- Guides a cable through the middle of a robot joint, and turns an encoder ring at the rear with the joint's output.
- Datum: the link's seat, z = 0; output toward +z.
- Output flange: Ø20 H7 bore from z = 42.5 to a stop at z = 50. It drives the tube.
- Rear bearing: bore 20, z = −64.5 to −60.5. The tube is slid into it from the front.
- Encoder ring: bore 20, held by a set screw at z = −67; it ends at z = −69.5.
- Around the tube a shaft with a Ø23 bore spins at 3,000 rpm.
- Through it go a 7 mm lead and its finished plugs, the largest about 16 mm across corners.
- Load: bearing drag only.
- 600 a year.

The plugs ask for more than 16 mm inside, and the spinning shaft allows less than 23 mm outside. A Ø17 bore and a Ø20 outside meet both. The wall is 1.5 mm, and so is the gap to the shaft.

With only bearing drag to carry, 6061 is strong enough. The tube is turned, 119.5 mm long from the flange's stop to the end of the encoder ring.

Its two ends need different fits. The front 8 mm is Ø20.04 and is pressed into the flange, so the encoder ring follows the output without slip. The rest is Ø19.99 and slides through the rear bearing without force, so assembly puts no load on that small bearing. A 1 mm taper leads from one diameter to the other. Small chamfers at the mouth ease the tube in and spare the cable.

The part in build123d (millimetres):

```python
"""Cable tube 25."""

import math
from dataclasses import dataclass
from build123d import *

SLIDE = 0.01
GEAR_FOOT = 8
HAT = 3
OUTPUT_THICK = 8
REAR_WALL = 10
STACK_TOP = -1
WINDING = 4
FRONT_BEARING = 7
SPIGOT_GAP = 0.8
HUB_GAP = 1
HUB_SEAT = 7
HUB_SPARE = 1
TUBE_BEARING = 4
OUTPUT_RING = 5
READER_GAP = 0.5
HUB_NOSE = 2.5
SHIM = 0.5
READER = (6.2, 8, 2.5)
BRAKE_FOOT = 3
PILOT_HEIGHT = 3
SPIGOT = 1.5
TUBE_HEAD = 8
TUBE_PRESS = 0.04
LEAD_ANGLE = 180


@dataclass(frozen=True)
class Plug:
    """A board's header with its plug mated."""
    name: str
    length: float
    width: float
    height: float


@dataclass(frozen=True)
class Board:
    """A round drive board, seen from its outer side, and the encoder rings that lie under it."""
    d: float
    hole: float
    post_r: float
    plugs: dict  # use: plug, radius, angle
    lead_d: float  # the motor's lead
    notch: float  # the angle at which that lead passes the edge
    output_ring: float
    motor_ring: float

    skirt_bore = property(lambda b: b.output_ring + 1)
    motor_ring_bore = property(lambda b: b.output_ring + 3)
    tracks = property(lambda b: (b.output_ring / 2 - 2.5, (b.motor_ring_bore + b.motor_ring) / 4))
    notch_r = property(lambda b: (b.d - b.lead_d) / 2)


@dataclass(frozen=True)
class Gear:
    """The mating sizes of a hollow hat type strain wave unit, SHG-2SH, whose wave generator is rigid."""
    ratio: int  # one more than the catalogue's, since the circular spline is the output
    d: float
    length: float
    screw: int
    circle: float
    count: int
    out_circle: float
    out_count: int
    hat: float  # bore of the flexspline's flange
    race: float  # crossed roller race
    race_width: float
    pitch: float
    spline: float
    mouth: float  # recess in the circular spline


@dataclass(frozen=True)
class Size(Gear):
    """One size of joint cartridge. z = 0 is the face that it is screwed to, and +z is the output side."""
    n: int
    recess: float  # for the gear, in a link
    bulkhead: float  # of the link that it drives
    flange: float
    keepers: tuple  # angles of the output screws that hold only the flange, where a cap's lugs hide them
    face_ring: float  # bore of the O-ring under the flexspline
    housing: float
    stator: float
    air_gap: float
    stack: float
    bearing: tuple  # number, bore, outside, width
    shaft_ring: tuple  # flat snap ring, Seeger SW: groove, thickness, width
    bore_ring: tuple  # Seeger SB
    seal: float
    shaft_bore: float
    hub_bore: float  # of the encoder hub; its seat lies under the brake disc's flats
    tube: tuple
    tube_bearing: tuple  # number, outside
    brake: float
    lead_r: float  # where the motor's lead leaves
    bus_d: float  # the lead that goes on through the tube
    board: Board

    journal = property(lambda s: s.bearing[1])
    shaft_end = property(lambda s: s.journal - 1)
    tail = property(lambda s: s.journal - 0.5)
    shaft_flat = property(lambda s: s.journal / 2 - 1.1)
    lip = property(lambda s: FRONT_BEARING + s.bearing[3])
    ring_top = property(lambda s: GEAR_FOOT + HAT + s.race_width)
    gear_top = property(lambda s: GEAR_FOOT + s.length)
    cam_top = property(lambda s: s.gear_top - SPIGOT - SPIGOT_GAP)
    cam_foot = property(lambda s: s.cam_top - s.length // 3)
    out = property(lambda s: s.gear_top + OUTPUT_THICK)
    keeper_sink = property(lambda s: s.screw + 0.5)
    pilot = property(lambda s: s.tube[0] + 12)
    stack_foot = property(lambda s: STACK_TOP - s.stack)
    floor = property(lambda s: s.stack_foot - WINDING - 1)
    back = property(lambda s: s.floor - REAR_WALL)
    shaft_tip = property(lambda s: s.cam_top - 2)
    rear_bearing = property(lambda s: s.floor - s.bearing[3])
    brake_end = property(lambda s: s.back - s.brake)
    hub_top = property(lambda s: s.brake_end - HUB_GAP)
    hub_nose = property(lambda s: s.hub_top + HUB_NOSE)
    tail_end = property(lambda s: s.hub_nose - HUB_SEAT)
    tube_bearing_z = property(lambda s: s.tail_end - HUB_SPARE - TUBE_BEARING)
    tube_end = property(lambda s: s.tube_bearing_z - OUTPUT_RING)
    ring_screw_z = property(lambda s: s.tube_bearing_z - OUTPUT_RING / 2)
    board_z = property(lambda s: s.tube_end - READER_GAP - READER[2])
    tube_top = property(lambda s: s.out + PILOT_HEIGHT - 1)
    pillar = property(lambda s: round(s.back - BRAKE_FOOT - SHIM - s.board_z))


POWER_8, POWER_10 = Plug("Power plug 8-way", 15.6, 7.4, 17.6), Plug("Power plug 10-way", 18.6, 7.4, 17.6)
SIGNAL_PLUG = Plug("Signal plug 6-way", 8, 5, 7)
LARGE_BOARD = Board(84, 18, 37.5, {"in": (POWER_8, 25, 38), "out": (POWER_8, 25, -38), "motor": (POWER_10, 34.5, LEAD_ANGLE),
                                   "signal in": (SIGNAL_PLUG, 36, -16), "signal out": (SIGNAL_PLUG, 36, -33)}, 5.5, 203, 34, 46)
SIZE_25 = Size(121, 110, 32, 4, 102, 12, 77, 16, 88, 80, 16, 64, 85, 68, n=25, recess=111, bulkhead=7, flange=88, keepers=(67.5, 112.5, 247.5, 292.5), face_ring=90,
               housing=89, stator=85, air_gap=54, stack=23, bearing=(6806, 30, 42, 7), shaft_ring=(29, 1.5, 2.3), bore_ring=(43.2, 1.5, 2.3), seal=40,
               shaft_bore=23, hub_bore=25, tube=(20, 17), tube_bearing=(6704, 27), brake=15, lead_r=34, bus_d=7, board=LARGE_BOARD)


def chamfered(outline):
    """The corners of an outline; a third number at a corner is its chamfer."""
    points = []
    for before, corner, after in zip(outline[-1:] + outline[:-1], outline, outline[1:] + outline[:1]):
        for other in (before, after) if len(corner) == 3 else ():
            part = corner[2] / math.dist(other[:2], corner[:2])
            points.append(tuple(c + (o - c) * part for c, o in zip(corner[:2], other[:2])))
        points += [corner] * (len(corner) == 2)
    return points


def half_section(outline):
    """The face to revolve about Z, from corners (diameter, z)."""
    return Face(Wire.make_polygon([(d / 2, 0, z) for d, z in chamfered(outline)]))


def cable_tube_outline(s):
    """Its head is pressed into the output flange, and its tail slides into the bearing in the encoder hub."""
    (outside, bore), neck = s.tube, s.tube_top - TUBE_HEAD
    head, body = outside + TUBE_PRESS, outside - SLIDE
    return [(bore, s.tube_end, 0.3), (body, s.tube_end, 0.3), (body, neck - 1), (head, neck), (head, s.tube_top, 0.3), (bore, s.tube_top, 0.3)]


s = SIZE_25

with BuildPart() as tube:
    revolve(half_section(cable_tube_outline(s)), Axis.Z)

result = tube.part
```
